Design the plug-in contact that takes 30 A from one bar of an overhead busway; a plug has three, 36 mm apart, so 9,000 a year. It is clamped by an M4 screw on a flat copper terminal, and from that seat's face the bar's front edge is 52 mm further back, the bar 6.35 mm thick and level with the screw. Between 2 and 40 mm behind the seat the contact passes a moulded shroud, centred 19 mm along the bar from the screw, with a clear opening of 16 mm along the bar and 22 mm across it; in front of the shroud, moulded walls part the poles. The plug may arrive up to 2 mm off centre across the bar, earth connects 31 mm before the plug is home and must lead by at least 5 mm, and 19 mm of air is wanted between neighbouring poles; it is plugged in without load, indoors.

A rigid bar is best gripped from both sides, so the contact is a fork of two long leaves, stamped and bent from 1.5 mm beryllium copper and silver-plated. This alloy keeps its spring force when warm.

The leaves start 19 mm wide over their outsides, which fits the shroud, and close to a gap of 2.8 mm at their knuckles, 63 mm back. The bar spreads each by about 1.8 mm, and the plate that joins them bends too, 9.25 mm of it for each leaf: 3 x 130,000 x 3.94 x 1.8 / (63² x (63 + 3 x 9.25)) = about 8 N of grip per leaf. Their tips flare to a mouth 10.8 mm wide, so a bar 2 mm off centre still enters. They overlap the bar by 18 mm, and earth leads by about 13 mm.

Once spread, tips with square edges would stand about 18.5 mm from those of the neighbouring contacts, just short of the 19 mm wanted. So the outer edges of the tips have a bevel of 0.8 mm at 45°, which opens this to about 19.3 mm and leaves the mouth as wide as it is.

A 10 mm wide tongue reaches sideways to the screw. Beside its 4.5 mm hole 8.25 mm² remains, or 3.6 A/mm².

CAD program (CadQuery, mm):

```python
"""Finger. Two leaves that grip a bar of the busway, on a tongue that is bolted to the copper terminal.

The origin lies on the plane of the seat's face, midway between the leaves; x points to the screw, z forward, away from the bar."""

import cadquery as cq

M4_CLEAR = 4.5
HEAD_X = -24
PRONG_W = 14
PRONG_REACH = 47
LINE_X = HEAD_X - PRONG_REACH
FINGER_X, FINGER_T, FINGER_W, FINGER_SPAN, FINGER_L, FINGER_FLARE = -90, 1.5, 14, 20, 63, (4, 7)
FINGER_GAP, TONGUE_W = 2.6, 10              # grips a bar of the busway, 6.35 thick
TIP_BEVEL = 0.8                             # keeps 19 mm of air between the spread tips of neighbouring contacts


def strip(points, t):
    """Outline of a bent strip about its centre line, with sharp bends."""
    points = [cq.Vector(*p) for p in points]
    normals = [(b - a).normalized().cross(cq.Vector(0, 0, 1)) for a, b in zip(points, points[1:])]
    mitres = [
        (m + n) * (t / 2 / (1 + m.dot(n)))
        for m, n in zip(normals[:1] + normals, normals + normals[-1:])
    ]
    sides = list(zip(points, mitres))
    return [p + m for p, m in sides] + [p - m for p, m in reversed(sides)]


def both_sides(half):
    """A centre line that is symmetric about its second axis."""
    return [(-u, v) for u, v in reversed(half)] + half


def inside_bend(edge):
    """Bend edges under the top plate and on the outward side of the knuckles."""
    c = edge.Center()
    return abs(c.z) < 0.1 or (abs(c.z + FINGER_L) < 1 and abs(c.y) > knuckle)


def outside_bend(edge):
    """Bend edges on top of the plate and on the gap side of the knuckles."""
    c = edge.Center()
    return c.z > FINGER_T / 2 or abs(c.y) < knuckle


def outer_tip(edge):
    """Edges of the tips that face the neighbouring contacts."""
    c = edge.Center()
    return c.z < -FINGER_L and abs(c.y) > knuckle + FINGER_FLARE[0]


knuckle, reach = (FINGER_GAP + FINGER_T) / 2, LINE_X - FINGER_X
half = [((FINGER_SPAN - FINGER_T) / 2, FINGER_T / 2), (knuckle, -FINGER_L), (knuckle + FINGER_FLARE[0], -FINGER_L - FINGER_FLARE[1])]

leaves = (
    cq.Workplane("YZ")
    .polyline(strip(both_sides(half), FINGER_T))
    .close()
    .extrude(FINGER_W / 2, both=True)
    .edges("|X")
    .filter(inside_bend)
    .fillet(2 * FINGER_T)
    .edges("|X")
    .filter(outside_bend)
    .fillet(3 * FINGER_T)
    .edges("|X")
    .filter(outer_tip)
    .chamfer(TIP_BEVEL)
)

tongue_l = reach + PRONG_W / 2
tongue = (
    cq.Workplane("XY")
    .moveTo(tongue_l / 2, 0)
    .rect(tongue_l, TONGUE_W)
    .moveTo(reach, 0)
    .circle(M4_CLEAR / 2)
    .extrude(FINGER_T)
)

result = leaves.union(tongue)
```
